Two small coils in a roughness probe sense the height of a ferrite core. This part carries them. Datum: its underside on the coil axis, z up.

- Seat: a ledge in a 6.8 mm round hole, open above. A window 5 mm wide leads 9 mm rearward from the axis.
- Core: 2.1 mm across, moving along the axis and up to 0.04 mm sideways. It is centred at z = 2.5 when balanced.
- Windings: two alike, one on each side of z = 2.5, each 250 turns of 0.04 mm enamelled wire.
- A ferrite ring, 5.1 mm bore, 6.7 outside and 3 high, sits round both windings from z = 1, with its gap to the rear.
- Four 0.5 mm wire terminals stand upright in the window; wires are soldered to them.
- The inner wire ends need a way out.
- 1,000 a year.

Soldering next to thin plastic walls decides the material: PEEK, which moulds well and stands the heat. The bore is 2.6 mm, leaving 0.25 mm round the core. A 0.6 mm wall makes the barrel 3.8 mm across.

A base 6.7 mm across and 1 mm thick sits on the ledge and carries the ferrite ring. Above it, two 5 mm flanges, each 0.6 mm thick, leave two winding spaces 1.2 mm high, equal about z = 2.5. Wound to 4.8 mm across, each offers 0.5 × 1.2 = 0.6 mm²; the copper takes 0.31 mm², a fill of 52%.

A notch 0.6 mm wide in the middle flange lets the inner ends out to the rear. There the base runs on as a lug 4.9 mm wide, which lies in the window and so also fixes the angle. Its four 0.47 mm holes grip the terminals, 1.1 mm apart.

The part in CadQuery (millimetres):

```python
"""Bobbin. Its base sits on the frame's ledge; the notch leads the inner ends of both windings out to the lug."""

import cadquery as cq

MOULD_BOND = 0.1
WINDOW_W = 5
COIL_SEAT = 6.8
BOBBIN_BORE, BOBBIN_WALL, BOBBIN_R, BASE_T, NOTCH_W = 2.6, 0.6, 0.15, 1, 0.6
LUG_L = 5.6
TERMINAL_OFF = 4.7
TERMINAL_PITCH = 1.1
TERMINAL_HOLE = 0.47
WINDING_H = 1.2
YOKE_BORE = 5.1
BASE_D, BOBBIN_D, LUG_W = COIL_SEAT - MOULD_BOND, YOKE_BORE - MOULD_BOND, WINDOW_W - MOULD_BOND
BARREL_D, YOKE_H = BOBBIN_BORE + 2 * BOBBIN_WALL, 2 * WINDING_H + BOBBIN_WALL
BOBBIN_H = BASE_T + YOKE_H + BOBBIN_WALL
WINDING_ZS = (BASE_T + WINDING_H / 2, BASE_T + YOKE_H - WINDING_H / 2)
TERMINAL_YS = [i * TERMINAL_PITCH for i in (-1.5, 0.5, 1.5, -0.5)]

barrel = cq.Workplane("XY").circle(BARREL_D / 2).extrude(BOBBIN_H)
base = (
    cq.Workplane("XY")
    .circle(BASE_D / 2)
    .extrude(BASE_T)
    .union(cq.Workplane("XY").box(LUG_L, LUG_W, BASE_T, centered=(False, True, False)))
)
bobbin = base.union(barrel)
for z in WINDING_ZS:
    flange = cq.Workplane("XY", origin=(0, 0, z + WINDING_H / 2)).circle(BOBBIN_D / 2).extrude(BOBBIN_WALL)
    bobbin = bobbin.union(flange)
bobbin = bobbin.edges(cq.selectors.RadiusNthSelector(0)).fillet(BOBBIN_R)

notch = cq.Workplane("XY", origin=(BARREL_D / 2 + BOBBIN_R, 0, BASE_T + WINDING_H)).box(
    BOBBIN_D, NOTCH_W, BOBBIN_WALL, centered=(False, True, False)
)
bobbin = (
    bobbin.cut(notch)
    .copyWorkplane(cq.Workplane("XY"))
    .circle(BOBBIN_BORE / 2)
    .pushPoints([(TERMINAL_OFF, y) for y in TERMINAL_YS])
    .circle(TERMINAL_HOLE / 2)
    .cutThruAll()
)

result = bobbin
```
